- Job: lets a nut clamp a stud-mounted track roller to the steel side wall of a ceiling carriage.
- Datum: the wall's outer face, where the roller's shoulder bears. The wall is 12 mm thick, with a close 20 mm hole.
- The stud is 20 mm in diameter. It is plain for 19.5 mm from the datum, then threaded M20 × 1.5 up to 40.5 mm.
- The nut is 30 mm across flats and 18 mm high. It must seat fully and stay fully on the thread.
- The roller carries up to 7 kN across the stud; the wall's hole takes this.
- Indoors, dry, out of reach.
- 800 a year.

The stud's plain length is the problem. It ends 7.5 mm behind a 12 mm wall, so a nut placed straight on the wall would never clamp. The ring is 8 mm thick, which puts the nut's seat at 20 mm, 0.5 mm onto the thread. The 18 mm nut then ends at 38 mm, with 2.5 mm of stud left over.

The 21 mm bore clears the stud by 0.5 mm all round, so the wall alone takes the roller's load. The outside is 36 mm. With 0.5 mm edge breaks its flat face is 35 mm wide, just more than the nut's 34.6 mm corners.

It only sees clamping, so free-cutting steel, turned from bar and zinc-plated, is enough.

CAD program (build123d, mm):

```python
"""Roller spacer. z = 0 lies on the wall's inner face, 12 mm behind the brief's datum, and z points to the nut."""

import math
from build123d import *

KR52 = (20, 40.5, 19.5, 1.5)
ROLLER_SPACER = 8


def path(corners, closed=False):
    """Lines through (point, radius) corners, with each corner rounded."""
    ends, count = [], len(corners)
    for k, (p, r) in enumerate(corners):
        if not r:
            ends.append((p, None, p))
            continue
        a, b = (corners[k - 1][0] - p).normalized(), (corners[(k + 1) % count][0] - p).normalized()
        half = math.acos(a.dot(b)) / 2
        ends.append((p + a * (r / math.tan(half)), p + (a + b).normalized() * (r / math.sin(half) - r), p + b * (r / math.tan(half))))
    edges = []
    for k, (a, middle, b) in enumerate(ends):
        if middle is not None:
            edges.append(Edge.make_three_point_arc(a, middle, b))
        if (closed or k < count - 1) and (ends[(k + 1) % count][0] - b).length > 1e-6:
            edges.append(Edge.make_line(b, ends[(k + 1) % count][0]))
    return Wire(edges)


def outline(corners):
    """A face from corners (x, y) or (x, y, radius)."""
    if sum(a[0] * b[1] - b[0] * a[1] for a, b in zip(corners, [*corners[1:], corners[0]])) < 0:
        corners = corners[::-1]
    corners = [(Vector(*c[:2]), c[2] if len(c) > 2 else 0) for c in corners]
    face = Face(path(corners, closed=True))
    face.corners = corners
    return face


def lathe(corners, mode=Mode.ADD):
    """A half section of (radius, z), turned about z."""
    revolve(Plane.XZ * outline(corners), Axis.Z, mode=mode)


def sleeve(d, bore, high, edge=0.5):
    """A turned ring or, without a bore, a shaft, with its edges broken."""
    r, b = d / 2, bore / 2
    inside = [(b + edge, high), (b, high - edge), (b, edge), (b + edge, 0)] if bore else [(0, high), (0, 0)]
    lathe([(r - edge, 0), (r, edge), (r, high - edge), (r - edge, high), *inside])


d = 36
bore = KR52[0] + 1
high = ROLLER_SPACER

with BuildPart() as part:
    sleeve(d, bore, high)

result = part.part
```
